- A hollow passage up the middle of a robot's wrist, turning with the tool face. It carries a 5.5 mm cable and an 8 mm air hose, keeps gear grease away from them, and drives the rotor of a rotary union on top.
- Datum: the shoulder at the bottom of the tool flange's 55 mm bore, which is 18 mm deep. The hole below the shoulder is 50 mm.
- Gear and reducer input turn round it in a 60 mm bore.
- A lip seal for a 55 mm shaft has its lip at about 148 mm. It is fitted from above, over the end of this piece, which may later be drawn out downward through it.
- The union's collar has a 53.05 mm bore from 156 to 167 mm. Two M4 set screws grip at 162 mm, and the collar may be removed and refitted.
- Turns 270° each way, up to 180°/s; only seal and union drag load it.
- Yearly need: 300.

The awkward point is the top end. Set screws leave burrs, and the seal's lip has to pass that same place whenever the tube is drawn out. So the end steps down from the 55 mm seal land to a 53 mm neck: the marks, in a groove there, sit 1.5 mm below the land and the lip clears them. A taper from 152 to 155 mm joins the two and spreads the lip gently as the seal goes on.

A plain neck would not let the collar off again: there is only 0.025 mm of room all round between them, and a set screw's burr can stand higher than that and jam it. So the neck has a groove 5 mm wide and 0.5 mm deep, centred at 162 mm and with its edges broken, and the burrs stay below the collar's bore.

The foot is 55.08 mm across for 18 mm and presses into the flange, standing on its shoulder. The overall length of 167 mm brings the end to the top of the bore in the union's collar.

It is turned from drawn S235 tube whose 47.6 mm bore stays as it is, with 1.5 mm chamfers where cable and hose pass. The wall is 2.7 mm at the neck and 2.2 mm in the groove under the set screws, enough for a joint that carries only drag.

CAD program (CadQuery, mm):

```python
"""J4 tube. The union's collar slides onto its neck, which is thinner than the seal's land: the lip passes the marks of the set screws.
A groove keeps their burrs below the collar's bore, so that it comes off again."""

import cadquery as cq

FLANGE_DROP = 168
J4_TOP = -4
J4_TUBE = 55
J4_TUBE_BORE = 47.625
UNION_NECK = (53, 2, 14)
UNION_GROOVE = (9, 5, 0.5, 0.2)  # under the set screws: its middle's height over the housing, width, depth, and the break of its edges


def turned(profile):
    """A solid of revolution about Z through corners (diameter, z) or (diameter, z, chamfer)."""
    points = []
    for before, corner, after in zip(profile[-1:] + profile, profile, profile[1:] + profile[:1]):
        here = cq.Vector(corner[0] / 2, corner[1])
        points += [here + (cq.Vector(p[0] / 2, p[1]) - here).normalized() * corner[2] for p in (before, after)] if len(corner) > 2 else [here]
    return cq.Workplane("XZ").polyline(points).close().revolve(360, (0, 0), (0, 1))


def cable_tube(inside, outside, seat, above, length):
    return turned([(inside, 0, 1.5), (outside + 0.08, 0, 1), (outside + 0.08, seat), *above, (above[-1][0], length, 1), (inside, length, 1.5)])


(neck, foot, end), top = UNION_NECK, FLANGE_DROP - 11 + J4_TOP
middle, width, depth, edge = UNION_GROOVE
low, high = top + middle - width / 2, top + middle + width / 2
groove = [(neck, low, edge), (neck - 2 * depth, low), (neck - 2 * depth, high), (neck, high, edge)]

result = cable_tube(J4_TUBE_BORE, J4_TUBE, 18, [(J4_TUBE, 19), (J4_TUBE, top - 1), (neck, top + foot), *groove], top + end)
```
